- Rotating top of a drone's outer-rotor motor: joins magnet ring, shaft and propeller hub.
- Datum: upper face of the magnet ring, z = 0, on the motor's axis.
- Magnet ring: 104 mm outside, 100 mm bore. The magnets in it reach in to 96.8 mm across and up to z = −2.
- Stator: 96 mm across, core top at z = −2, windings up to z = +0.5.
- A 12 mm shaft stands on the axis; its seat in the bell is 12.03 mm, for a press fit. A shim on the bearing meets the bell at z = +2.5. The shaft's 18 mm head rests on the bell's top at z = +11.
- Propeller hub sits on that top, with four M4 screws at (±10, ±12).
- 191 N upward pull, 10 N m peak torque.
- Cooling air rises through the motor and must get out; spray must not fall in from above.
- Outdoors, washed daily. Four per craft, 1,200 a year.

Everything here turns about one axis, so I turn it from 6061. Spigot, recess and shaft bore come from one chucking, which keeps the magnets concentric with the shaft.

The spigot is 99.96 mm in diameter and 1.8 mm long. The air slots part it into eighteen lands, and the ring is bonded on these. The spigot's inside is 97 mm, so it stands 0.5 mm outside the stator's teeth. The underside leaves 2 mm over the windings.

The middle is 8.5 mm thick. That gives the shaft its press length and the four M4 screws full threads. Torque goes from ring to hub through those screws: 10 N m at a 15.6 mm radius is 160 N each.

The top is closed against spray and slopes down to the rim. Air leaves by eighteen slots, 10 mm wide, which open 2.5 mm high just above the ring. The lands between them throw it outward.

CAD program (FreeCAD, mm):

```python
"""Bell. The magnet ring's upper face, z = 0 in the brief, lies at z = 71 here."""

import FreeCAD as App
import Part
from FreeCAD import Vector

BEARING = (12, 28, 8)
STATOR_D = 96
MOTOR_D, RING_BORE, RING_Z, RING_TOP = 104, 100, 51, 71
BELL_UNDER, BELL_TOP = 73.5, 82
BELL_BORE = STATOR_D + 1  # the spigot stands outside the stator's teeth
AIR_SLOTS, AIR_SLOT_R, AIR_SLOT_W = 18, (39, 59), 10  # under the bell's rim, 2.5 high; the lands between them throw the air out
SHAFT_D = BEARING[0]
HUB_BOLTS = [(x, y) for x in (-10, 10) for y in (-12, 12)]


def level(points, z):
    return [Vector(x, y, z) for x, y in points]


def bore(shape, places, d, depth):
    """Holes from each place along its -z."""
    return shape.cut([Part.makeCylinder(d / 2, depth, place, Vector(0, 0, -1)) for place in places])


def half_section(outside, inside):
    """The section of a round piece, from its outside and its bore as (radius, z), both from the top down."""
    points = [Vector(r, 0, z) for r, z in outside + inside[::-1]]
    return Part.Face(Part.makePolygon(points + points[:1]))


BELL = ([(28, BELL_TOP), (MOTOR_D / 2 - 2, RING_TOP + 6), (MOTOR_D / 2, RING_TOP + 4), (MOTOR_D / 2, RING_TOP), (RING_BORE / 2 - 0.02, RING_TOP), (RING_BORE / 2 - 0.02, RING_TOP - 1.4), (RING_BORE / 2 - 0.42, RING_TOP - 1.8)],
        [(SHAFT_D / 2 + 0.4, BELL_TOP), (SHAFT_D / 2, BELL_TOP - 0.4), (SHAFT_D / 2, BELL_UNDER), (BELL_BORE / 2 - 2, BELL_UNDER), (BELL_BORE / 2, BELL_UNDER - 2), (BELL_BORE / 2, RING_TOP - 1.8)])

bell = half_section(*BELL).revolve(Vector(0, 0, 0), Vector(0, 0, 1), 360)

slot = Part.makeBox(AIR_SLOT_R[1] - AIR_SLOT_R[0], AIR_SLOT_W, BELL_UNDER - RING_Z,
                    Vector(AIR_SLOT_R[0], -AIR_SLOT_W / 2, RING_Z))
bell = bell.cut([slot.rotated(Vector(0, 0, 0), Vector(0, 0, 1), i * 360 / AIR_SLOTS) for i in range(AIR_SLOTS)])

bell = bore(bell, level(HUB_BOLTS, BELL_TOP), 4, BELL_TOP)

result = bell.removeSplitter()
Part.show(result)
```
